- The lit eye band of a toy robot's helmet, with one lamp behind it.
- Datum: the neck's axis at the head's lower face; sizes are sideways, up and ahead.
- Recess in the helmet, floor 19 ahead. Its corners, sideways and up, are 5, 15.5; 9, 20.5; 13.5, 23; 18, 26; 18, 32; 10, 29.8, and the same on the other side. The recess is cut 0.15 larger all round.
- The helmet's skin is about 35 ahead in the middle and falls to about 24 at the sides.
- A nick in the recess's lower edge, 3 wide, gives 0.6 of room.
- Lamp: 5 mm in diameter, on the centre plane, 25 up, reaching 5.8 above the recess's floor.
- Holes of 2.9 for fastening from inside: 12.5 each side, 26.5 up, through a 1.8 floor.
- Drops from 0.9 m, prying fingers. 60,000 a year.

One lamp has to light a band 36 mm wide, so the visor is a hollow cap and leaves the lamp open space to spread its light, though only over the middle 19.6 mm. Its face stands up to 15 mm above the seat in the middle and falls away to the sides with the helmet's skin.

Tinted polycarbonate survives the drops and needs no paint. It is injection moulded, with 1.4 mm walls, since the helmet's own wall lies behind it.

Two 5.4 mm bosses take tapping screws from inside the head, so there is no catch for a finger to work loose. At its ends the face is 25.7 mm ahead and stands about 1.7 mm proud of the helmet's skin: a fingernail finds that edge, and the two screws hold it down.

The bosses stand over the helmet's holes, 12.5 mm from the centre and 26.5 mm up. They are well clear of the lamp there, but the hollow is only 4.5 mm wide and they close it from wall to wall. The last 8 mm at each end get only the light that comes through the bosses and round their steel screws, and are dim.

The visor alone can't cure that. A 2.6 mm screw leaves 1.9 mm of the hollow's width, too little for the boss's two walls and a gap for light, and a boss that stopped short of the face would trap the mould's core. Bosses and holes could move together, to 15 mm from the centre and 28 mm up. That would open the middle 24.6 mm; the last 5.7 mm at each end would still be lit through the bosses, and stay dimmer than the middle. But the brief fixes the holes, and bosses that moved without them would miss them by 2.9 mm. The lead engineer has to choose, before the moulds for visor and helmet are cut: move both, or accept the dim ends as they are. The outline fills the recess with 0.15 mm clearance.

The mould parts at the seat. The gate is on the lower edge, where the helmet's nick leaves room for its stub and hides it.

The part in build123d (millimetres):

```python
"""Visor."""

import math
from collections import namedtuple
from functools import cache
from itertools import pairwise
from build123d import *

WALL = 1.8
COVER_WALL = 1.4  # of plates and windows that lie on another wall
DRAFT = 1.0  # degrees, on the skin
FINE_DRAFT = 0.6  # degrees, on recesses, ribs and bosses
GAP = 0.15  # round a piece in its recess
FAR = 70  # further than any wall lies from its parting
FRONT = 1
LEAD_IN = 0.3
COVE = WALL / 2
PILOT_D, PILOT_DEEPEST, CLEAR_D, BOSS_D = 2.05, 20, 2.9, 5.4
WELL_D, WELL_WALL, SPIGOT = 5.6, 1.3, 1.0
Form = namedtuple("Form", "corners radius level flipped at angle", defaults=(False, (0, 0), 0))


def form(*corners, radius=WALL, level=0):
    """One armour plate or mass: its corners and edge radius. One with a radius under the wall stays solid."""
    return Form(corners, radius, level)


def across(*corners):
    """The corners and their mirror images about the centre plane."""
    return (*corners, *((-c[0], *c[1:]) for c in corners[::-1] if c[0]))


def rectangle(u0, u1, v0, v1):
    return ((u0, v0), (u1, v0), (u1, v1), (u0, v1))


def slope(degrees):
    return math.tan(math.radians(degrees))


VISOR_SEAT = 19
VISOR_OUTLINE = across((5, 15.5), (9, 20.5), (13.5, 23), (18, 26), (18, 32), (10, 29.8))
VISOR_FACE = (form(*across((3, 12, 33), (4, 34, 34), (12, 34, 31), (12, 16, 30), (22, 35, 22), (22, 18, 22)), radius=2.5, level=VISOR_SEAT - 4),)
VISOR_SCREWS = across((12.5, 26.5))  # over the helmet's holes, and to be moved only with them


def convex(points):
    """The convex outline round some points, anticlockwise."""
    def chain(row):
        out = []
        for p in row:
            while len(out) > 1 and (out[-1][0] - out[-2][0]) * (p[1] - out[-2][1]) - (out[-1][1] - out[-2][1]) * (p[0] - out[-2][0]) < 1e-6:
                out.pop()
            out.append(p)
        return out[:-1]

    row = sorted({(round(p[0], 9), round(p[1], 9)) for p in points})
    return chain(row) + chain(row[::-1])


def sides(outline):
    """Each side's first corner and outward normal."""
    ends = list(zip(outline, (*outline[1:], outline[0])))
    way = math.copysign(1, sum(a[0] * b[1] - a[1] * b[0] for a, b in ends))
    return [(a, Vector(b[1] - a[1], a[0] - b[0]).normalized() * way) for a, b in ends]


def grown(outline, by):
    edges = sides(outline)
    return [tuple(Vector(*p) + (m + n) * (by / (1 + m.dot(n))))[:2] for (_, m), (p, n) in zip(edges[-1:] + edges, edges)]


@cache
def skeleton(f):
    """A form's corners, drawn in by its edge radius, and the outline on the parting that gives every side its draft."""
    heights = [c[2] - f.level for c in f.corners]
    heights = [h and h * (1 - f.radius / (max(heights) if h > 0 else -min(heights))) for h in heights]
    columns = []
    for column in list(zip(*f.corners))[:2]:
        low, high = min(column), max(column)
        under, over = (f.radius + max(way * (c - end) + abs(h) * slope(DRAFT) for c, h in zip(column, heights)) for way, end in ((-1, low), (1, high)))
        columns.append([low + under + (c - low) * (1 - (under + over) / (high - low)) for c in column])
    points = list(zip(*columns, heights))
    waist = rectangle(-500, 500, -500, 500)
    for _, n in sides(convex(points)):
        reach = max(n.X * u + n.Y * v + abs(h) * slope(DRAFT) for u, v, h in points)
        kept = []
        for p, q in zip(waist, (*waist[1:], waist[0])):
            s, t = (n.X * c[0] + n.Y * c[1] - reach for c in (p, q))
            kept += [p] * (s <= 0) + ([tuple(p[k] + (q[k] - p[k]) * s / (s - t) for k in (0, 1))] if s * t < 0 else [])
        waist = kept
    return [(u, v, h + f.level) for u, v, h in points if h], waist


def flat_sided(outlines):
    """The solid that some flat faces enclose."""
    return Solid(Shell([Face(Wire.make_polygon(outline)) for outline in outlines]))


@cache
def facets(f):
    """The faceted solid through a form's skeleton, one face to a plane."""
    points, waist = skeleton(f)
    corners, faces = [Vector(p) for p in (*points, *((u, v, f.level) for u, v in waist))], {}
    middle = sum(corners, Vector()) / len(corners)
    with BuildPart() as hull:
        ConvexPolyhedron(corners)
    for face in hull.faces():
        at, normal = face.center(), face.normal_at()
        plane = Plane(at, z_dir=normal * math.copysign(1, normal.dot(at - middle)))
        on = tuple(k for k, c in enumerate(corners) if abs((c - at).dot(normal)) < 1e-7)
        flat = {(round((corners[k] - at).dot(plane.x_dir), 9), round((corners[k] - at).dot(plane.y_dir), 9)): corners[k] for k in on}
        faces[on] = [flat[p] for p in convex(flat)]
    return flat_sided(faces.values())


@cache
def mass(f, inset=0):
    """A form with its edges blended; with an inset of one wall, the room inside it."""
    if f.at != (0, 0) or f.angle:
        return Pos(*f.at) * Rot(0, 0, f.angle) * mass(f._replace(at=(0, 0), angle=0), inset)
    if f.flipped:
        return mass(f._replace(flipped=False), inset).mirror(Plane.YZ)
    return facets(f).offset_3d([], f.radius - inset, tolerance=1e-6, kind=Kind.ARC) if f.radius > inset else facets(f)


def united(shapes):
    *rest, last = (solid for shape in shapes for solid in shape.solids())
    return Part(last.fuse(*rest).solids())


def masses(forms):
    return [mass(f, 0) for f in forms]


@cache
def skin(forms):
    return united(masses(forms))


@cache
def room(forms, wall=WALL):
    return united(mass(f, wall) for f in forms if f.radius >= WALL)


def prism(outline, start, end, grow=0.0, draft=FINE_DRAFT):
    """An outline drawn out along the pull. It narrows from start to end by the draft; a negative draft widens it."""
    near, far = ([(u, v, h) for u, v in grown(outline, by)] for h, by in ((start, grow), (end, grow - abs(end - start) * slope(draft))))
    return flat_sided([near, far, *([near[k - 1], near[k], far[k], far[k - 1]] for k in range(len(near)))])


def lathed(profile, at, arc=360):
    """A closed profile of (along, radius) turned about the X axis of a plane."""
    return Solid.revolve(Face(Wire.make_polygon([at.from_local_coords(corner) for corner in profile])), arc, Axis(at.origin, at.x_dir))


def spindle(stations, at):
    """A solid of revolution through stations of (along, radius)."""
    return lathed([(stations[0][0], 0), *stations, (stations[-1][0], 0)], at)


def upright(at, level=0, side=1):
    """A plane whose X runs along the pull, from a place at a height."""
    return Plane((at[0], at[1], level), x_dir=(0, 0, side), z_dir=(0, 1, 0))


def post(at, diameter, start, end, draft=0.0):
    """A round post or pin along the pull, widening from start to end by the draft."""
    return spindle([(0, diameter / 2), (abs(end - start), diameter / 2 + abs(end - start) * slope(draft))], upright(at, start, math.copysign(1, end - start)))


def ceiling(inside, at, side):
    """How far a room reaches along the pull at a place."""
    return side * max(side * point.Z for point, _ in inside.find_intersection_points(Axis((at[0], at[1], 0), (0, 0, 1))))


def pilot(at, mouth, end):
    """A screw's pilot hole, with its lead-in."""
    depth, r = min(abs(end - mouth), PILOT_DEEPEST), PILOT_D / 2
    return spindle([(-0.2, r + LEAD_IN + 0.2), (LEAD_IN, r), (depth, r - depth * slope(FINE_DRAFT))], upright(at, mouth, math.copysign(1, end - mouth)))


def well_bore(at, side):
    """The socket for the other half's boss, the screw's clearance hole and the well for its head."""
    socket = BOSS_D / 2 + 0.1
    return spindle([(-SPIGOT - 0.1, socket + LEAD_IN), (LEAD_IN - SPIGOT, socket), (0, socket), (0, CLEAR_D / 2), (WALL, CLEAR_D / 2), (WALL, WELL_D / 2), (FAR, WELL_D / 2 + FAR * slope(FINE_DRAFT))], upright(at, at[2], side))


def edges_at(shape, places):
    """The edges whose middles lie nearest to some places."""
    middles = [(edge.center(), edge) for edge in shape.edges()]
    return [min(middles, key=lambda middle: (middle[0] - Vector(place)).length)[1] for place in places]


def pocket(top, outline, floor, rounded=()):
    """A panel's recess. Its floor is rounded into the wall along a run of its corners."""
    with BuildPart() as recess:
        add(prism(outline, floor, top, GAP, -FINE_DRAFT))
        if rounded:
            fillet(edges_at(recess, [((a[0] + b[0]) / 2, (a[1] + b[1]) / 2, floor) for a, b in pairwise(rounded)]), COVE)
    return recess.part


def void(inside, side, level=0, recesses=(), tapped=(), wells=(), keep=(), lip=None, coves=()):
    """All that is cut from a skin to leave the shell on one side of its parting.

    recesses: as for pocket. tapped, wells: place and joint height of the bosses that screws bite into, and of
    the wells that take the screws' heads and locate the other half's bosses. keep: ribs and pads that stay in the room. lip: the seam.
    coves: the room's edges that are rounded.
    """
    bosses = [post(p, BOSS_D, p[2], level + side * FAR, FINE_DRAFT) for p in tapped]
    tubes = [post(p, WELL_D + 2 * WELL_WALL, p[2] - side * SPIGOT, level + side * FAR, FINE_DRAFT) for p in wells]
    housings = [prism(outline, floor - side * WALL, level + side * FAR, GAP + WALL, -FINE_DRAFT) for outline, floor, *_ in recesses]
    hollow = inside.cut(*housings) if housings else inside
    if coves:
        hollow = hollow.fillet(COVE, edges_at(hollow, coves))
    pilots = [pilot(p, p[2], ceiling(hollow, p, side)) for p in tapped]
    other_half = prism(rectangle(-450, 450, -450, 450), level, level - side * 2 * FAR, draft=0)
    if lip:
        other_half = other_half.cut(lip) if side == FRONT else other_half.fuse(lip)
    hollow = united([other_half, hollow])
    if bosses or tubes or keep:
        hollow = hollow.cut(*(solid for shape in (*bosses, *tubes, *keep) for solid in shape.solids()))
    return [*hollow.solids(), *(pocket(level + side * FAR, *recess) for recess in recesses), *pilots, *(well_bore(p, side) for p in wells)]


def panel_room(face, outline, seat):
    with BuildPart() as inside:
        add(room(face, COVER_WALL))
        add(prism(outline, seat - 1, FAR, -COVER_WALL), mode=Mode.INTERSECT)
    return inside.part


def panel(face, outline, seat, screws=(), keep=(), inside=None, rim=0):
    """A hollow panel with a shaped face, trimmed to the outline of its recess. rim: the chamfer at its seat."""
    with BuildPart() as blank:
        add(prism(outline, seat + rim, FAR))
        if rim:
            add(prism(outline, seat + rim, seat, draft=45))
    with BuildPart() as plate:
        add(skin(face), clean=False)
        add(blank.part, mode=Mode.INTERSECT)
        add(void(inside or panel_room(face, outline, seat), FRONT, seat - 0.5, tapped=[(*p, seat) for p in screws], keep=keep), mode=Mode.SUBTRACT)
    return plate.part


with BuildPart() as visor:
    add(panel(VISOR_FACE, VISOR_OUTLINE, VISOR_SEAT, VISOR_SCREWS))

result = visor.part
```
